- Floor of the busbar room in a 12 kV panel. It also carries the three-phase rotary switch that takes the current down through it.
- Datum: x from the panel's left side, y back from the frame's front, z from the floor.
- Around it: side rails with inner faces at x = 30 and 870, and a rear rail at y = 970, all from z = 1638 up; the relay room's wall at y = 190.
- The switch comes up from below. Its frame seats at z = 1635 on M8 threads at x = 198 and 852, y = 425 and 725, and its middle, 610 x 380 mm and centred on (525, 575), stands in the floor: the frame's rear wall rises to z = 1640, its front wall ends at z = 1630. The upper contact pads, which pass through the floor too, reach back to y = 769.
- Phases of 630 A pass at x = 315, 525 and 735.
- The switch weighs about 45 kg. Its drive rod pushes with 129 N m / 0.15 m = 0.86 kN.
- Fingers must not pass between the two rooms.
- Yearly need: 400, without press tools.

Three phases have to pass a steel floor. If each had its own hole, steel would close round a single current and heat up. One opening for all three avoids that, as their currents add up to zero.

The opening is 612 x 382 mm, 1 mm larger on every side than the middle of the switch's frame. The frame's front wall ends 5 mm below the deck, so the gap there is 5 mm; a finger of 12 mm passes neither. The upper contact pads reach 3 mm past the opening's rear edge, so the switch is lifted 10 mm forward of its place until they are through, and then moved back. Four 9 mm holes take the M8 bolts.

I cut and fold the deck from 3 mm S235, which carries the switch and can be welded to the rails. The 28 mm flanges point up because the rails begin at z = 1638, level with the deck's top. Folded up, they lie against the rails for 21 mm and can be welded there; folded down, they would meet no rail. They also stiffen the right-hand border, where only 39 mm of sheet remains beside the opening.

CAD program (build123d, mm):

```python
"""Deck. Floor of the busbar room, flanges up; z points down and y to the front.

Origin: the middle of the underside, which is at x = 450, y = 580, z = 1635 in the panel.
"""

from math import atan2, cos, degrees, radians, sin
from build123d import *

WIDTH = 900
DEPTH = 1000
MIDDLE = WIDTH / 2
SHEET, CORNER_GAP = 2, 0.2
FRAME_TOP = 2180
MEMBER = 60
MEMBER_DEEP = 30
CLEAR_X = WIDTH - 2 * MEMBER_DEEP
SIDE_RAIL_Z = (0, 625, 1638, FRAME_TOP - MEMBER)  # lower edges
RELAY_ROOM_Y = 190
DECK_THICK = 3
DECK_Z = SIDE_RAIL_Z[2] - DECK_THICK  # underside
PHASE_MID = 525
SWITCH_HALF = 305
ROTOR_AXIS = (575, DECK_Z - 30)
ROTOR_FRAME_HALF, ROTOR_BOLT = 190, (SWITCH_HALF + 22, 150)


def polar(centre, radius, angle):
    return centre[0] + radius * cos(radians(angle)), centre[1] + radius * sin(radians(angle))


def heading(a, b):
    return degrees(atan2(b[1] - a[1], b[0] - a[0]))


O = (0, 0)
CUT = Mode.SUBTRACT
THROUGH = 2500


def block(x0, x1, y0, y1, z0, z1, mode=Mode.ADD):
    add(Solid.make_box(abs(x1 - x0), abs(y1 - y0), abs(z1 - z0), Plane((min(x0, x1), min(y0, y1), min(z0, z1)))), mode=mode)


def boss(d, start, end, along="z", at=(O,), mode=Mode.ADD):
    """Cylinders along an axis; at holds the other two coordinates of each, in the order x, y, z."""
    low = min(start, end)
    planes = [{"x": Plane((low, u, v), z_dir=(1, 0, 0)), "y": Plane((u, low, v), z_dir=(0, 1, 0)), "z": Plane((u, v, low))}[along] for u, v in at]
    add([Solid.make_cylinder(d / 2, abs(end - start), plane) for plane in planes], mode=mode)


def holes(d, at=(O,), along="z", start=-THROUGH, end=THROUGH):
    boss(d, start, end, along, at, CUT)


def prism(sketch, start, end, along="z", mode=Mode.ADD):
    """Extrudes a sketch, whose two coordinates are the other two in the order x, y, z."""
    plane, way = {"x": (Plane.YZ.offset(start), (1, 0, 0)), "y": (Plane.XZ.offset(-start), (0, 1, 0)), "z": (Plane.XY.offset(start), (0, 0, 1))}[along]
    extrude(sketch.moved(plane.location), amount=end - start, dir=way, mode=mode)


def outline(points):
    """A closed outline; a third number rounds that corner."""
    area = sum(a[0] * b[1] - a[1] * b[0] for a, b in zip(points, [*points[1:], points[0]]))
    with BuildSketch() as sketch:
        Polygon(*[p[:2] for p in (points if area > 0 else points[::-1])], align=None)
        for x, y, radius in (p for p in points if len(p) > 2):
            fillet(sketch.vertices().sort_by_distance((x, y, 0))[0], radius)
    return sketch.sketch


def rectangles(wide, high, radius=0, at=(O,)):
    with BuildSketch() as sketch:
        with Locations(*at):
            RectangleRounded(wide, high, radius) if radius else Rectangle(wide, high)
    return sketch.sketch


def folded(line, thick):
    """The section of a strip folded along a centre line, with an inside radius of one thickness."""
    ways = [heading(a, b) for a, b in zip(line, line[1:])]
    sides = {1: [], -1: []}
    for point, before, after in zip(line, [ways[0], *ways], [*ways, ways[-1]]):
        turn = (after - before + 180) % 360 - 180
        for side, edge in sides.items():
            corner = polar(point, thick / 2 / cos(radians(turn / 2)), before + turn / 2 + 90 * side)
            edge.append((*corner, thick if turn * side > 0 else 2 * thick) if turn else corner)
    return outline(sides[1] + sides[-1][::-1])


def channel(wide, legs, thick):
    """A folded channel: its back lies on the first axis, centred; negative legs point the other way."""
    x, y = (wide - thick) / 2, thick / 2 if legs > 0 else -thick / 2
    return folded([(-x, legs), (-x, y), (x, y), (x, legs)], thick)


def tray(wide, high, deep, thick=SHEET, free=0):
    """A sheet with its face on z = 0 and four flanges toward -z that close the corners; or with two, which end short by free."""
    bend = 2 * thick
    with BuildPart() as part:
        block(-wide / 2, wide / 2, -high / 2, high / 2, -thick, 0)
        for across, long, along in ((wide, high, "y"), (high, wide, "x"))[:1 if free else 2]:
            half = long / 2 - max(free, bend + thick / 2)
            relief, inside = half + (thick if free else 2 * bend), across / 2 - bend - thick / 2
            prism(rectangles(2 * bend, 2 * bend, at=[(side * (inside + bend), 0) for side in (-1, 1)]), -relief, relief, along, CUT)
            prism(channel(across, -deep, thick), -half, half, along)
        if not free:
            for side in (-1, 1):
                block(side * wide / 2, side * (wide / 2 - thick), thick + CORNER_GAP - high / 2, high / 2 - thick - CORNER_GAP, -deep, -bend - thick / 2)
                block(thick / 2 - wide / 2, wide / 2 - thick / 2, side * high / 2, side * (high / 2 - thick), -deep, -bend - thick / 2)
    return part.part


DECK_Y = (RELAY_ROOM_Y + DEPTH - MEMBER_DEEP) / 2

x, y = PHASE_MID - MIDDLE, DECK_Y - ROTOR_AXIS[0]
with BuildPart() as part:
    add(tray(CLEAR_X, DEPTH - MEMBER_DEEP - RELAY_ROOM_Y, 28, DECK_THICK))
    prism(rectangles(2 * SWITCH_HALF + 2, 2 * ROTOR_FRAME_HALF + 2, 1.5, [(x, y)]), -DECK_THICK, 0, mode=CUT)
    holes(9, [(x + a * ROTOR_BOLT[0], y + b * ROTOR_BOLT[1]) for a in (-1, 1) for b in (-1, 1)])

result = part.part
```
